Design the outer shell of a solid refrigerator door: its front and both long sides. The door is 1,690 mm high, 697 mm wide like the cabinet, and 60 mm thick. It is filled with rigid foam, which bonds to the shell. Plastic caps close the top and bottom ends.

Take the door's rear plane and vertical centre line as datums. A plastic frame lies flush with the rear plane, and its outer edges are 332.5 mm either side of the centre line. The shell must meet both edges closely enough to hold the foam. The cabinet's face is 12 mm behind the rear plane.

The hinge is on the right. Users pull at the left edge with up to 60 N, at whatever height suits them, and nothing may stand out beyond the cabinet's sides. The surface is white and gets wiped with 70% ethanol. The door's weight counts against tipping, so keep it light. Yearly need: 2,000.

One sheet can be front, sides and handle together if its section is the same from top to bottom. That suits roll forming, which shapes both edges in one pass. The material is 0.6 mm DC01 steel, powder coated white. The foam backs it, so it need not be stiff alone; 0.8 mm would add 848 × 1,690 × 0.2 mm³ of steel, or 2.2 kg.

At the left the side runs back only 22 mm, steps 15.4 mm inward, then continues to the rear. The step leaves a lip that fingers can hook behind at any height. There are 50 mm between the lip and the cabinet's face for the hand, and nothing projects past the 697 mm width. Foam fills the lip, so the pull does not fold it. But the sheet's cut edge lies bare at the grip's rear corner over the full 1,690 mm, and left square it can cut a hand. So both its corners are rounded to 0.2 mm, which leaves a 0.2 mm flat between them. The strip is deburred and rounded there before it is formed and coated.

The step also brings the sheet's inner face to 332.5 mm, against the frame's edge. At the right, where the side stays at full width, a 16 mm return reaches the frame instead. Inside bend radii are 1 mm.

CAD program (FreeCAD, mm):

```python
"""Door skin, in its place on the shut door.

x = 0 is the door's centre line, y = 0 the cabinet's face and z = 0 the floor.
The door's rear plane is at y = -12, its front at y = -72 and its bottom end at z = 155.
"""

import FreeCAD as App
import Part
from FreeCAD import Vector

WIDTH = 697
SHEET = 0.6
BEND = 1
EDGE_R = 0.2  # on the cut edge that lies bare in the grip
OPEN_W = 533
X, IX = WIDTH / 2, OPEN_W / 2
DOOR_Z, GASKET, DOOR_T, LIP, FRAME_W = (155, 1845), 12, 60, 22, 66
FRONT = -GASKET - DOOR_T


def section(middle, t, r):
    """Cross-section of a folded sheet along its middle line."""
    points = [Vector(x, y, 0) for x, y in middle]
    radius = r + t / 2
    edges = []
    # Up the right-hand side of the line, then back down the other
    for path in (points, points[::-1]):
        along = [(b - a).normalize() for a, b in zip(path, path[1:])]
        across = [Vector(d.y, -d.x, 0) * (t / 2) for d in along]
        start = path[0] + across[0]
        for i in range(1, len(path) - 1):
            # Square bend between two flats
            inward = along[i] - along[i - 1]
            centre = path[i] + inward * radius
            a = path[i] - along[i - 1] * radius + across[i - 1]
            b = path[i] + along[i] * radius + across[i]
            top = centre - inward.normalize() * (a - centre).Length
            edges.append(Part.makeLine(start, a))
            edges.append(Part.Arc(a, top, b).toShape())
            start = b
        end = path[-1] + across[-1]
        edges.append(Part.makeLine(start, end))
        edges.append(Part.makeLine(end, path[-1] - across[-1]))
    return Part.Face(Part.Wire(edges))


GRIP_X = -IX - FRAME_W


def door_plan(inset):
    """The door's outline seen from above, with the grip's lip at its free edge."""
    return [(GRIP_X - SHEET + inset, -GASKET - inset), (GRIP_X - SHEET + inset, FRONT + LIP - inset), (inset - X, FRONT + LIP - inset),
            (inset - X, FRONT + inset), (X - inset, FRONT + inset), (X - inset, -GASKET - inset)]


middle = door_plan(SHEET / 2)
profile = section([*middle, (-GRIP_X, middle[-1][1])], SHEET, BEND)
profile.translate(Vector(0, 0, DOOR_Z[0]))

result = profile.extrude(Vector(0, 0, DOOR_Z[1] - DOOR_Z[0]))

# Fingers run along the left side's rear edge, so both its long corners are rounded
bare = [e for e in result.Edges
        if e.Length > 2 * SHEET and e.CenterOfMass.x < 0 and e.CenterOfMass.y > -GASKET - SHEET]
result = result.makeFillet(EDGE_R, bare)
Part.show(result)
```
